At the outer end of a drone's rear arm, motor, controller and nozzle clamps must grip a 58 mm carbon tube without crushing or wearing it. From the rotor's axis, inward negative, the tube ends at +28 mm; the motor's clamp covers ±27 mm, a nozzle collar is centred at -252 mm and is 22 mm wide, all with 64 mm bores; the controller has horizontal 5 mm bolts through the tube at -210 and -106 mm, and underneath come a hose grommet for a 20 mm hole at -128 mm and lead grommets for 10 mm holes at -178 and -76 mm. A 4 mm pin sets the motor 5° to one side of upright, at +20 mm on one arm and to the other side at -20 mm on the opposite arm; the rotor lifts 716 N, the place is wet with fertiliser, and 6,000 a year should serve both arms.

One long sleeve is simpler than three short ones: it lines up every fitting, and a single jig drills all the holes. It is sawn from aluminium tube, 296 mm long, from 5 mm inboard of the nozzle collar to the carbon tube's end.

The outside is 64 mm to suit the clamps. The bore is 58.4 mm, which leaves 0.2 mm of epoxy all round. That glue and the tube's insulating outer glass ply keep the aluminium off wet carbon, where it would corrode. They don't cover the cut carbon in the holes and at the end, so the tube comes with those edges sealed.

The 2.8 mm wall spreads the clamps' grip. At the 20 mm hose hole, lift bends the arm with 716 × 128 mm = 92 N·m. Even if the sleeve carried all of it, the stress would be about 16 MPa there and 23 MPa at the nozzle collar, before the local rise at the holes' edges.

Both 4.1 mm pin holes are drilled in every sleeve, so one part fits left and right.

CAD program (FreeCAD, mm):

```python
"""Rear mount sleeve."""

import math
import FreeCAD as App
import Part
from FreeCAD import Vector

ROTOR_TILT = 5  # about the arm, for yaw
LEAD_HOLE = 10
HOSE_HOLE = 20
TUBE_D = 58
TUBE_PAST = 28
BOND_LINE = 0.2
SLEEVE_D, SLEEVE_BORE, SLEEVE_X = 64, TUBE_D + 2 * BOND_LINE, -268
BLOCK_PIN = 20
ESC_X = -158
ESC_BOLT = 52
TEE_X = -128
NOZZLE_LEAD_X = (-178, -76)
X = Vector(1, 0, 0)
Y = Vector(0, 1, 0)
Z = Vector(0, 0, 1)
CLEAR = {3: 3.4, 4: 4.5, 5: 5.5, 6: 6.6}  # clearance holes


def sin(a):
    return math.sin(math.radians(a))


def cos(a):
    return math.cos(math.radians(a))


def drilled(at, along, d, depth):
    """The cutter for a hole, starting 1 mm outside the surface."""
    return Part.makeCylinder(d / 2, depth + 1, at - along, along)


ESC_BOLT_HOLES = [drilled(Vector(ESC_X + s * ESC_BOLT, SLEEVE_D / 2, 0), -Y, CLEAR[5], SLEEVE_D + 1) for s in (1, -1)]
TILT_HOLES = []  # for the left or right arm's dowel
for s in (1, -1):
    up = Vector(0, s * sin(ROTOR_TILT), cos(ROTOR_TILT))
    TILT_HOLES.append(drilled(Vector(s * BLOCK_PIN, 0, 0) + up * (SLEEVE_D / 2), -up, 4.1, 7))
HOSE_HOLES = [drilled(Vector(x, 0, -SLEEVE_D / 2), Z, d, 9) for x, d in [(TEE_X, HOSE_HOLE)] + [(x, LEAD_HOLE) for x in NOZZLE_LEAD_X]]


def make_front_mount_sleeve():
    start = Vector(SLEEVE_X, 0, 0)
    length = TUBE_PAST - SLEEVE_X
    outer = Part.makeCylinder(SLEEVE_D / 2, length, start, X)
    bore = Part.makeCylinder(SLEEVE_BORE / 2, length, start, X)
    return outer.cut(bore).cut(ESC_BOLT_HOLES + TILT_HOLES)


blank = make_front_mount_sleeve()

result = blank.cut(HOSE_HOLES)
Part.show(result)
```
